The tailplanes of a survey aircraft pull off sideways without tools, and the elevator's drive has to part with them. This piece sits on the elevator's root and takes the servo's motion.

Datum: the hinge axis where it meets the elevator's root face. Distances are aft of the axis, or inboard from that face, in mm.

- Elevator: a foam end face from 1 to 48 aft, 3 high at its bevelled front edge and 11 high at 3 aft. A 3 mm carbon tube stands 8 out of it, 25 aft. The nearest hinge is 53 outboard of the face.
- Tailplane, which stands still: its root box ends 9 ahead of the axis. Its foam reaches to 1 ahead of the axis, and ends in the plane of the elevator's root face.
- Servo: on the hinge axis. Its arm, 5.8 wide, lies 10 to 12.5 inboard and reaches 21 aft. The arm's hub, 7.2 in diameter, lies 10 to 14.5 inboard. A pin, 4.2 in diameter and 7 long, points from the arm to the elevator, 14 aft.
- The joint's parting plane is 14 inboard. This piece may not cross it.
- Torque: 0.41 N m when the servo stalls; throw 25 degrees each way.
- Left and right sides, 3,000 a year in all.

At stall the pin pushes with 0.41 N m / 14 mm = 29 N. That is little for PA6, and 3,000 a year pay for an injection mould. The outline is symmetric above and below the axis, so one mould serves both sides.

The horn is a cup, 57 long, 16 high and 13 deep, whose mouth stays 1 mm short of the parting plane. Its 1.5 mm floor is glued to the elevator.

The pin's socket has a 4.35 mm bore and 1.4 mm walls, which thin to 1.3 mm at the mouth. It stops 0.2 mm short of the arm, and the bore is 1.5 mm deeper than the pin, so the tailplane can seat fully. Two ribs flank the arm with about 0.3 mm on each side, so the pin bears first.

A second boss grips the carbon tube over its 8 mm. Torque then goes into the tube as well as into the glue on the foam. Cup, ribs and bosses have draft toward the mouth.

The pin pushes on one side of the axis only. With no ribs but those beside the arm, the reaction falls on the nearest hinge, 60 mm from the pin's middle, and at stall the carbon tube would bend by 29 N x (60 mm)³ / (3 x 120,000 MPa x 3.2 mm⁴) = 5.4 mm. The cup would meet the arm's hub after 3 mm, which at 14 mm from the axis costs 12 degrees of throw. So a second pair of ribs flanks the hub at the axis, again with about 0.3 mm on each side. They reach 2.5 mm over the hub, which takes the reaction there, and their clearance costs 1.2 degrees.

Ahead of the axis the floor lies flush against the tailplane's foam, with no gap, and rubs on it. The tailplane's designer is asked to cut that foam back by 1.5 mm, from 9 mm ahead of the axis to its aft edge. The horn's floor can then stay flat.

CAD program (build123d, mm):

```python
"""Drive horn. The elevator's root: a cup whose ribs flank the servo's arm and its hub, with sockets for the drive stud (the arm's pin) and the elevator's tube.
x runs aft from the hinge line, z = 0 is the face that is glued to the elevator, and inboard is toward -z."""

import math
from build123d import *

WALL = 1.5
DRAFT = 1
GLUE = 0.1
TAILPLANE_JOINT = 49
FITTING_OUT = 63
ELEVATOR_OUT = 313
BOX = 8.5
STIFFENER_D = 3
ELEVATOR_TUBE = (55, ELEVATOR_OUT - 55)
STIFFENER_AFT = 25  # from the hinge line
SERVO_LUGS = (-7, -5)
ARM_BLADE = (3, 5.5)
STUD_ARM = 14
DRIVE_STUD = (4.2, 7)


def tan(degrees):
    return math.tan(math.radians(degrees))


def peg(start, way, d, length, draft=0):
    """A round bar from start along way, which narrows by its draft."""
    at = Plane(start, z_dir=way)
    return Solid.make_cone(d / 2, d / 2 - length * tan(draft), length, at) if draft else Solid.make_cylinder(d / 2, length, at)


def polygon(points, radius=0):
    """A face through corners (x, y) or (x, y, radius)."""
    face = Face(Wire.make_polygon([p[:2] for p in points]))
    for p in points:
        if r := p[2] if len(p) > 2 else radius:
            face = face.fillet_2d(r, [min(face.vertices(), key=lambda v: math.dist((v.X, v.Y), p[:2]))])
    return face if face.normal_at().Z > 0 else -face


ARM_X = TAILPLANE_JOINT - BOX - SERVO_LUGS[0]  # the top of the elevator servo's case

deep = FITTING_OUT - TAILPLANE_JOINT - 1
blade = ARM_X + ARM_BLADE[1] - FITTING_OUT
with BuildPart() as part:
    with BuildSketch() as outline:
        add(polygon([(-8, -8, 7.5), (20, -8, 30), (49, -2.6, 2), (49, 2.6, 2), (20, 8, 30), (-8, 8, 7.5)]))
    extrude(amount=deep, dir=(0, 0, -1), taper=DRAFT)
    with BuildSketch(Plane.XY.offset(-deep)):
        add(polygon([(-6.6, -6.6, 6), (20, -6.6, 28), (47.4, -1.45, 1), (47.4, 1.45, 1), (20, 6.6, 28), (-6.6, 6.6, 6)]))
    extrude(amount=deep - WALL, dir=(0, 0, 1), taper=DRAFT, mode=Mode.SUBTRACT)
    with BuildSketch(Plane.XY.offset(-WALL)):
        with Locations((STUD_ARM, 0)), GridLocations(0, 10.1, 1, 2):
            Rectangle(2, 4.1)
        with GridLocations(0, 10.8, 1, 2):
            Rectangle(2, 3.4)  # beside the arm's hub, which takes the reaction to the pin's push
    extrude(amount=deep - WALL - 0.5, dir=(0, 0, -1), taper=DRAFT)
    add(peg((STUD_ARM, 0, -WALL), (0, 0, -1), DRIVE_STUD[0] + 3, -blade - WALL - 0.2, DRAFT))
    add(peg((STUD_ARM, 0, blade), (0, 0, 1), DRIVE_STUD[0] + 0.15, -blade - WALL), mode=Mode.SUBTRACT)
    add(peg((STIFFENER_AFT, 0, -WALL), (0, 0, -1), STIFFENER_D + 2.8, FITTING_OUT - ELEVATOR_TUBE[0] - WALL, DRAFT))
    with Locations((STIFFENER_AFT, 0)):
        Hole((STIFFENER_D + GLUE) / 2)

result = part.part
```
